The magnet core of a six-pole servo motor is built up from thin sheets. This is the sheet.

- The stack is 50 mm long, in four equal packs. To smooth the torque, the packs sit at -7.5, -2.5, 2.5 and 7.5 degrees to one straight key.
- Shaft: 24.04 mm. Key: 8 mm wide, its top 15 mm from the shaft's axis.
- Six flat-backed magnets, 29 mm wide, are glued round each pack with their backs 28.05 mm from the axis.
- The sheet carries the magnets' flux from pole to pole, and its share of the torque, which is up to 18 N m for the whole stack.
- The rotor should be light, since it starts and stops often.
- 40,000 sheets a year; money for one tool only.

At 40,000 a year a progressive die pays, provided one sheet serves all four packs. It can, because a six-sided sheet repeats every 60 degrees and can be turned over. One keyway stands 2.5 degrees off the symmetry line and the other 67.5 degrees, which is 60 plus 7.5. Face up they give two of the angles, and turned over they give the other two.

The sheet is 0.5 mm M400-50A, a common motor steel, and 100 of them make the 50 mm. The hexagon is 56 mm across its flats. Its corners have a 2 mm radius, which leaves flats 30 mm long for the 29 mm magnets.

The 24 mm bore is 0.04 mm tight on the shaft. The keyways are 8.1 mm wide and end 15.3 mm from the axis, clear of the key's top. Six 8 mm holes on a 41 mm circle take out weight.

The part in CadQuery (millimetres):

```python
"""Rotor lamination."""

import math

import cadquery as cq

SHEET = 0.5
SLOTS = 18
SLOT_PITCH = 360 / SLOTS
POLES, CORE_FLATS, CORE_BORE, CORE_R, CORE_HOLE, CORE_PCD = 6, 56, 24, 2, 8, 41
CORE_KEY = (8, 7, 45, 4, 3.3)  # DIN 6885 A: width, height, length, depth in the shaft and in the hub
CORE_KEYWAY_W, CORE_KEYWAY_R = CORE_KEY[0] + 0.1, 0.4
PACKS = 4
SKEW_STEP = SLOT_PITCH / PACKS
CORE_KEYWAY_TURNS = (SKEW_STEP / 2, 360 / POLES + 3 * SKEW_STEP / 2)

corner_r = CORE_FLATS / 2 / math.cos(math.pi / POLES)
corner_angles = [(2 * i + 1) * math.pi / POLES for i in range(POLES)]
outline = [(corner_r * math.cos(a), corner_r * math.sin(a)) for a in corner_angles]

lamination = (
    cq.Workplane("XY")
    .polyline(outline)
    .close()
    .extrude(SHEET)
    .edges("|Z")
    .fillet(CORE_R)
    .faces(">Z")
    .workplane(origin=(0, 0, SHEET))
    .hole(CORE_BORE)
    .polarArray(CORE_PCD / 2, 0, 360, POLES)
    .hole(CORE_HOLE)
)

keyway = (
    cq.Workplane("XY")
    .box(CORE_KEYWAY_W, CORE_BORE / 2 + CORE_KEY[4], SHEET, centered=(True, False, False))
    .edges("|Z")
    .fillet(CORE_KEYWAY_R)
)
for turn in CORE_KEYWAY_TURNS:
    lamination = lamination.cut(keyway.rotate((0, 0, 0), (0, 0, 1), turn))

result = lamination
```
